The lead of a splash-proof model servo leaves through a notch in the end wall of its case. This piece seals the notch and protects the lead. Heights are from the servo's base, in mm.
- Notch: open at the bottom, 6.6 wide at its top edge (z 11.2, corners of radius 1), its sides spreading by 4° each down to z 3.5. Wall 2.0 thick, leaning in by 0.6° toward the top.
- A cover closes the notch from below at z 3.5. Inside the wall its rim stands up to z 4.5. A rubber sealing cord in a groove of the cover runs on under the plug and stands up to z 3.75.
- Lead: three round cores of 1.3 side by side, joined as a ribbon, centred at z 8.8.
- It slides in from below by hand before the cover goes on, and must hold itself in the wall.
- The lead gets bent sharply at the case.
- Rain, oil, -10 to 50 °C; 30,000 a year.

The notch's spreading sides make the job easy: a wedge-shaped plug starts freely and tightens as it goes up. I make it 0.4 mm larger than the notch on every side, so it is free for the first 2 mm and rubs over the last 6 mm (0.43 / tan 4°). At the end its width is squeezed by 11%. With rubber of 4 MPa that gives about 7 N on each side of 2 x 7.7 mm, or 14 N to push at a friction of 1, which a thumb can do. When the cover closes, the rubber is squeezed all round and presses on the cores as well.

A flange on each face of the wall, 1 mm thick and reaching 1.3 mm beyond the notch at the top and sides, holds it in place. The inner flange ends at z 4.7, so it clears the cover's rim by 0.2 mm.

Outside, a boot 2.5 mm long tapers from 7 x 4.4 to 6 x 3.4 mm and spreads the bend in the lead. The way through it follows the ribbon: three circles of 1.3 mm joined by a web, so no gaps stay open between the cores.

NBR stands the oil. The piece is compression moulded, parted at the height of the lead. Below that its sides spread on by up to 0.4 mm each, an undercut small enough for the rubber to spring out of. A side pin forms the way for the cores, as they run across the opening direction.

The model, in FreeCAD:

```python
"""Lead grommet. Rubber plug for the notch in the end wall, drawn unsqueezed, with a flange on each side and a boot; y = 0 is the wall's outside at z 26.5, and as the wall leans, its outside at z 3.5 is y = -0.24"""

import math
import FreeCAD as App
import Part
from FreeCAD import Vector

DRAFT = 0.6
LEAN = math.tan(math.radians(DRAFT))
COVER_H, DECK_Z = 3.5, 26.5  # the two case joints
WALL = 1.75
SPIGOT_H = 1
CORE_D = 1.3
LEAD_Z = 8.8
NOTCH_W, NOTCH_TOP, NOTCH_DRAFT = 6.6, 11.2, 4
FLANGE_LAP, FLANGE_T, BOOT_L, BOOT_W, BOOT_H = 1.3, 1, 2.5, 7, 4.4
GROMMET_SQUEEZE, RIBBON_WEB = 0.4, 0.8


def notch(y, amount, lap=0, bottom=COVER_H):
    """The lead's notch in the end wall, grown by lap, from an upright plane at y outwards by amount."""
    lean = math.tan(math.radians(NOTCH_DRAFT))
    top, half = NOTCH_TOP + lap, NOTCH_W / 2 + lap
    foot = half + (top - bottom) * lean
    points = [Vector(-foot, y, bottom), Vector(foot, y, bottom), Vector(half, y, top), Vector(-half, y, top)]
    block = Part.Face(Part.makePolygon(points + points[:1])).extrude(Vector(0, -amount, 0))
    corners = [e for e in block.Edges if e.CenterOfMass.z > top - 0.01 and abs(e.CenterOfMass.x) > half - 0.01]
    return block.makeFillet(1 + lap, corners)


def lead_slot(y):
    """The way for the three cores through the grommet."""
    r, h = CORE_D / 2, RIBBON_WEB / 2
    dx = math.sqrt(r**2 - h**2)  # where the web meets a core, from the core's middle

    def p(x, z):
        return Vector(x, y, LEAD_Z + z)

    edges = [
        Part.Arc(p(CORE_D - dx, h), p(CORE_D + r, 0), p(CORE_D - dx, -h)),
        Part.LineSegment(p(CORE_D - dx, -h), p(dx, -h)),
        Part.Arc(p(dx, -h), p(0, -r), p(-dx, -h)),
        Part.LineSegment(p(-dx, -h), p(dx - CORE_D, -h)),
        Part.Arc(p(dx - CORE_D, -h), p(-CORE_D - r, 0), p(dx - CORE_D, h)),
        Part.LineSegment(p(dx - CORE_D, h), p(-dx, h)),
        Part.Arc(p(-dx, h), p(0, r), p(dx, h)),
        Part.LineSegment(p(dx, h), p(CORE_D - dx, h)),
    ]
    return Part.Face(Part.Wire([e.toShape() for e in edges]))


def boot_outline(y, width, height):
    """The boot's round-ended outline at y."""
    r = height / 2
    c = width / 2 - r
    edges = [
        Part.LineSegment(Vector(-c, y, LEAD_Z - r), Vector(c, y, LEAD_Z - r)),
        Part.Arc(Vector(c, y, LEAD_Z - r), Vector(c + r, y, LEAD_Z), Vector(c, y, LEAD_Z + r)),
        Part.LineSegment(Vector(c, y, LEAD_Z + r), Vector(-c, y, LEAD_Z + r)),
        Part.Arc(Vector(-c, y, LEAD_Z + r), Vector(-c - r, y, LEAD_Z), Vector(-c, y, LEAD_Z - r)),
    ]
    return Part.Wire([e.toShape() for e in edges])


outside = (COVER_H - DECK_Z) * LEAN
inside = WALL + (NOTCH_TOP + FLANGE_LAP - COVER_H) * LEAN

plug = notch(inside, inside - outside, GROMMET_SQUEEZE, bottom=COVER_H - GROMMET_SQUEEZE)
outer_flange = notch(outside, FLANGE_T, FLANGE_LAP)
inner_flange = notch(inside + FLANGE_T, FLANGE_T, FLANGE_LAP, bottom=COVER_H + SPIGOT_H + 0.2)
boot = Part.makeLoft([
    boot_outline(outside - FLANGE_T, BOOT_W, BOOT_H),
    boot_outline(outside - FLANGE_T - BOOT_L, BOOT_W - 1, BOOT_H - 1),
], True, True)

grommet = plug.multiFuse([outer_flange, inner_flange, boot]).removeSplitter()
grommet = grommet.cut(lead_slot(2 * BOOT_L).extrude(Vector(0, -4 * BOOT_L, 0)))

result = grommet
Part.show(result)
```
